Please design the piece that joins two hold-down magnets on a welding carriage, 300 a year. It carries the flux between them, about 1.06 mWb, and their 545 N pull.

Datum: its underside, midway between the magnets. The blocks are 30 along x, 60 across and 15 thick, at x = -20 and 20, each with two countersunk M4 holes 34 apart across. A tilting plate above has M4 countersunk holes at x = -23 and -3, 8 each side of the centreline. A spacer frame below takes M3 screws at x = -39, 20 each side.

Everything turns 15 degrees about an axis at x = -40, 15 up. Lowered, it lands on pads at x = 15 to 37, from 33.25 to 39.25 off the centreline. Walls stand 39.75 off it, and at x = -48.5 and 41.5. Two fixed cheeks, from x = -46 to 13 and from 6.5 up, stand 32.95 off the centreline. Raised, a sprung 8 mm ball in the front wall must hold it at x = 29, 4.5 up. The ball stands out to 36.8 from the centreline.

Flux sets the section. Through 62 x 10 mm, 1.06 mWb gives 1.7 T, a little more beside the screws, which mild steel carries; at 8 mm thick it would be 2.1 T, and the steel would saturate. So the yoke is laser-cut from 10 mm S235, then drilled and tapped in a jig.

The main body is 62 wide, a little more than the magnets, and clears the cheeks by 1.95 each side. Only the end over the pads widens, to 78, as two ears 22 long. They clear the walls by 0.75 and put the landing on the pads and not on the magnets.

The ball's dimple is drilled in the front ear's edge. At 6.8 across it is smaller than the ball, which therefore seats on the rim without play. As the yoke rises, its upper edge meets the ball first, so a 1.2 mm ramp at 45 degrees is milled there to push the ball back. All the screw holes are tapped right through.

The model, in FreeCAD:

```python
"""Yoke. A ramp on its front ear leads the detent's ball to the dimple.

The brief's datum, midway between the magnets, is at x = -19 here.
"""

from math import radians, tan
import FreeCAD as App
import Part
from FreeCAD import Vector

UP = Vector(0, 0, 1)
FRONT = Vector(0, -1, 0)
BOTH = (-1, 1)
drill_point = 140
MAGNET_X = (-39, 1)
magnet_screw_pitch = 34
yoke_x = (-61.5, 18)
yoke_w = 62
yoke_t = 10
ear_x = -4
ear_span = 78
FRAME_SCREWS = [(-58, s * 20) for s in BOTH]
YOKE_SCREWS = [(x, s * 8) for x in (-42, -22) for s in BOTH]
dimple_x = 10
dimple_d = 6.8
dimple_z, ball_ramp = 4.5, 1.2


def point_depth(d):
    return d / 2 / tan(radians(drill_point / 2))


def drilled(point, way, d, depth, blind=False):
    """A hole below the face: blind ones end in the drill's point."""
    hole = Part.makeCylinder(d / 2, depth, point, way * -1)
    if blind:
        hole = hole.fuse(Part.makeCone(d / 2, 0, point_depth(d), point - way * depth, way * -1))
    return hole


MAGNET_SCREWS = [(x, s * magnet_screw_pitch / 2) for x in MAGNET_X for s in BOTH]

yoke = Part.makeBox(yoke_x[1] - yoke_x[0], yoke_w, yoke_t, Vector(yoke_x[0], -yoke_w / 2, 0))
ears = Part.makeBox(yoke_x[1] - ear_x, ear_span, yoke_t, Vector(ear_x, -ear_span / 2, 0))
yoke = yoke.fuse(ears).removeSplitter()
yoke = yoke.makeFillet(2, [e for e in yoke.Edges if e.BoundBox.ZLength > yoke_t / 2])

for spots, d in ((MAGNET_SCREWS + YOKE_SCREWS, 4), (FRAME_SCREWS, 3)):
    for x, y in spots:
        yoke = yoke.cut(drilled(Vector(x, y, yoke_t), UP, d, yoke_t))

ramp = Part.Face(Part.makePolygon([
    Vector(ear_x, -ear_span / 2, yoke_t),
    Vector(ear_x, -ear_span / 2, yoke_t - ball_ramp),
    Vector(ear_x, -ear_span / 2 + ball_ramp, yoke_t),
    Vector(ear_x, -ear_span / 2, yoke_t),
]))
yoke = yoke.cut(ramp.extrude(Vector(yoke_x[1] - ear_x, 0, 0)))
yoke = yoke.cut(drilled(Vector(dimple_x, -ear_span / 2, dimple_z), FRONT, dimple_d, 3, blind=True))

result = yoke
Part.show(result)
```
